A lineman hooks an insulated stick into the back of a rubber high-voltage plug to push it on or pull it off, and this part carries that force into the rubber. Measured backwards from the cable's axis, the plug's rear wall runs from 28 to 38 mm and is 50 mm across at its back face. Behind it a rubber loop, 40 mm wide and 11 mm thick, reaches to 60 mm. The part lies inside both, with at least 1 mm of rubber over its rim. The hook needs an opening 19 mm wide and bears 52 mm back, on the plug's axis. It pulls with 2,224 N for a minute, pushes with 890 N and twists with 14 N m. The rubber is moulded round the part hot, and the plug lives outdoors. We need 30,000 a year.

The hook's force must spread until rubber can hold it, so a ring and a broad foot are cast in one piece. Investment casting gives both with a 1.5 mm fillet between them, and 304 stands the weather.

The ring is 7 mm thick. The bar behind the hook is 6.5 mm deep; built in over 19 mm it bears 2,224 × 19 / 8 / 49 = 107 MPa, about half of yield. The sides are 9 mm wide.

The foot is a disc 46 mm across and 3 mm thick, 30 mm behind the cable's axis. Four 6 mm holes let the rubber key through. Rubber doesn't bond to bare stainless steel, so the casting is cleaned and coated with a bonding primer before it goes into the mould. If one face carried the whole pull, the bond would see 2,224 / 1,550 = 1.4 MPa; the twist adds about 0.8 MPa of shear at its rim. The disc's rims are rounded to 1 mm so that they don't cut the rubber.

The part in build123d (millimetres):

```python
"""Pulling eye. The ring lines the hole where the stick's hook bears. Its foot spreads pull and twist over the plug's rear wall, and the rubber keys through it"""

from build123d import *

PAD_BACK = 38
EYE_TIP, EYE_W, EYE_CHAMFER = 60, 40, (9, 7)
HOOK_X = 42.5
HOOK_D = 19
NOTCH = 4
STEEL_T, STEEL_R, COVER, LAND = 7, 3, 1.5, 0.5  # steel ring in the eye; the mould closes on a land round its hole
ANCHOR_X, ANCHOR_D, ANCHOR_T, ANCHOR_HOLE, ANCHOR_HOLES = 30, 46, 3, 6, (22, 16)  # its foot, inside the plug's rear wall
ALONG_X = Rot(0, 90, 0)


def spun(place, *corners):
    """A solid of revolution about the z of place. A corner is (along, diameter), with its radius if it is rounded."""
    with BuildPart() as body:
        with BuildSketch(Plane.XZ) as section:
            Polygon(*[(d / 2, along) for along, d, *_ in corners], align=None)
            for along, d, *radius in corners:
                if radius:
                    fillet(section.vertices().sort_by_distance((d / 2, along, 0))[0], radius[0])
        revolve(axis=Axis.Z)
    return place * body.part


def blended(head, leg, radius):
    """Head and leg as one, with a fillet where they meet."""
    with BuildPart() as body:
        add(head)
        add(leg)
        fillet(body.edges(Select.NEW), radius)
    return body.part


def eye_outline(inset, root):
    """The faceted outline of the rubber eye, or, set in from it, of the steel ring."""
    with BuildSketch() as outline:
        tip, side, (run, rise) = EYE_TIP - inset, EYE_W / 2 - inset, EYE_CHAMFER
        Polygon((root, -side), (tip - run, -side), (tip, rise - side), (tip, side - rise), (tip - run, side), (root, side), align=None)
    return outline.sketch


def hook_hole(d, root):
    with BuildSketch() as hole:
        with Locations((HOOK_X, 0)):
            Circle(d / 2)
            Rectangle(2 * d, d, align=(Align.MAX, Align.CENTER))
        split(bisect_by=Plane.YZ.offset(root))
        fillet(hole.vertices().group_by(Axis.X)[0], NOTCH / 2)
    return hole.sketch


with BuildPart() as ring:
    with BuildSketch(Plane.XZ) as outline:
        add(eye_outline(COVER, ANCHOR_X + 1))
        fillet(outline.vertices().sort_by(Axis.X)[2:], STEEL_R)
        add(hook_hole(HOOK_D, PAD_BACK + 2 * LAND), mode=Mode.SUBTRACT)
    extrude(amount=STEEL_T / 2, both=True)
with BuildPart() as eye:
    foot = spun(ALONG_X, (ANCHOR_X, 0), (ANCHOR_X, ANCHOR_D, 1), (ANCHOR_X + ANCHOR_T, ANCHOR_D, 1), (ANCHOR_X + ANCHOR_T, 0))
    add(blended(foot, ring.part, 1.5))
    with Locations(Plane.YZ):
        with GridLocations(*ANCHOR_HOLES, 2, 2):
            Hole(ANCHOR_HOLE / 2)

result = eye.part
```
